Core of a load roller under a pallet truck's fork.

- Turns on two 6204 bearings (20 x 47 x 14). Their outer faces are 70 apart, set by 1 mm shims between side plates 72 apart.
- Carries a polyurethane tread, 70 outside and 70 wide, moulded onto it.
- Radial load 3.6 kN, at up to 360 rpm; small side loads when the truck turns.
- The bearings' outer rings turn with the hub under a load that stands still, so they must not creep.
- Dry concrete floors with dust and small steps.
- Quantity: 800 a year.

Everything has to fit inside 70 mm: bearing, hub wall and tread. An outside of 57 leaves 5 mm of steel over the 47 mm bearings and 6.5 mm of polyurethane. Stresses are low, so S235 tube serves, and starting from tube saves boring out a solid bar.

Each end is bored 14 deep, so the bearings sit flush with the faces. Between them the bore narrows to 42. That leaves a shoulder 2.5 high for each outer ring, which sets the distance between the bearings and takes side loads.

The seats are drawn 0.02 under the ring's 47, and are ground to 46.970 to 46.985. A 6204's outer ring may itself be 0.011 under 47, so in a seat only 0.01 under it would sit 0.001 loose, and could creep under the rotating load. The ground seats give every ring a press of 0.004 to 0.030. In this thin wall about 0.6 of the press reaches the raceway, so the tightest takes 0.018 of the bearing's radial play. A normal 6204 may have only 0.005, so whoever specifies the bearings is asked for C3 play, 0.013 to 0.028. At worst that leaves a preload of 0.005, which is light beside the roller's load. A 0.5 mm chamfer leads each bearing in. The outside is a plain cylinder over the full 70 mm, the whole width for the tread to bond to.

The model, in FreeCAD:

```python
"""Roller hub."""

import FreeCAD as App
import Part
from FreeCAD import Vector

SEAT_FIT = 0.02  # the seats are ground to 46.970 to 46.985, a press for every outer ring
ROLLER_W = 70
ROLLER_HUB_D = 57


def turn(*profile):
    """Revolves (radius, height) points about z."""
    points = [Vector(r, 0, z) for r, z in profile]
    face = Part.Face(Part.makePolygon(points + points[:1]))
    return face.revolve(Vector(0, 0, 0), Vector(0, 0, 1), 360)


def make_roller_hub():
    h, seat = ROLLER_W / 2, (47 - SEAT_FIT) / 2  # for two 6204 bearings
    chamfer = 0.5
    return turn(
        (seat, chamfer - h),
        (seat + chamfer, -h),
        (ROLLER_HUB_D / 2, -h),
        (ROLLER_HUB_D / 2, h),
        (seat + chamfer, h),
        (seat, h - chamfer),
        (seat, h - 14),
        (21, h - 14),
        (21, 14 - h),
        (seat, 14 - h),
    )


result = make_roller_hub()
Part.show(result)
```
